At each end of a hoist shaft a bearing has to be carried between two parallel top beams, whose facing sides lie 190.2 mm before and behind the shaft. The bearing and its pad take up 97.9 mm below the shaft's axis, and this part begins there. It is centred 770 mm from the tower's middle. A drive chain passes on its inner side as far out as 717 mm, and a lift chain drops past its outer side from 824 mm. The bearing brings 20.6 kN down and 19 kN level, at right angles to the shaft and toward one beam. Damp, dusty hall; 100 a year.

The chains leave 107 mm between them. A 76.2 mm wide hollow section stands about 15 mm clear of each, enough for chain that swings a little.

Its length is the gap between the beams, 380.4 mm, sawn square for welding. The vertical load gives 20.6 × 0.38 / 4 = 1.96 kN m. The level pull acts 149 mm above the section's middle and adds 1.4 kN m at mid-length. With a height of 101.6 mm and a 6.35 mm wall, the bending stress is about 64 MPa. The level pull also runs along the section, whose area is 1990 mm²; shared by the two beams, it adds 19 000 / 2 / 1990 = 5 MPa. The 69 MPa in all leaves S235 a good margin for starting and braking.

A solid block would do the same work at several times the weight. The closed section also resists twisting if the bearing's load lies a little to one side. It needs no holes, because the pad above takes the bearing's bolts.

The model, in OpenSCAD:

```openscad
// Saddle. The origin is its own middle, 148.7 below the shaft's axis; x runs along the shaft, y from beam to beam, z up.

$fn = 96;

IN = 25.4;  // bar, tube and plate are stocked in inch sizes
T6 = 6.35;
THICK_WALL = T6;
MEDIUM = 3 * IN;
HEAVY = 4 * IN;
CROSS_Y = 241;
size = [MEDIUM, 2 * CROSS_Y - HEAVY, HEAVY];
wall = THICK_WALL;

w = size[0];
h = size[2];

module rectangle_rounded(w, h, r) {
    offset(r = r)
        square([w - 2 * r, h - 2 * r], center = true);
}

module tube() {
    rotate([90, 0, 0])
        linear_extrude(height = size[1], center = true)
            difference() {
                rectangle_rounded(w, h, 2 * wall);
                rectangle_rounded(w - 2 * wall, h - 2 * wall, wall);
            }
}

tube();
```
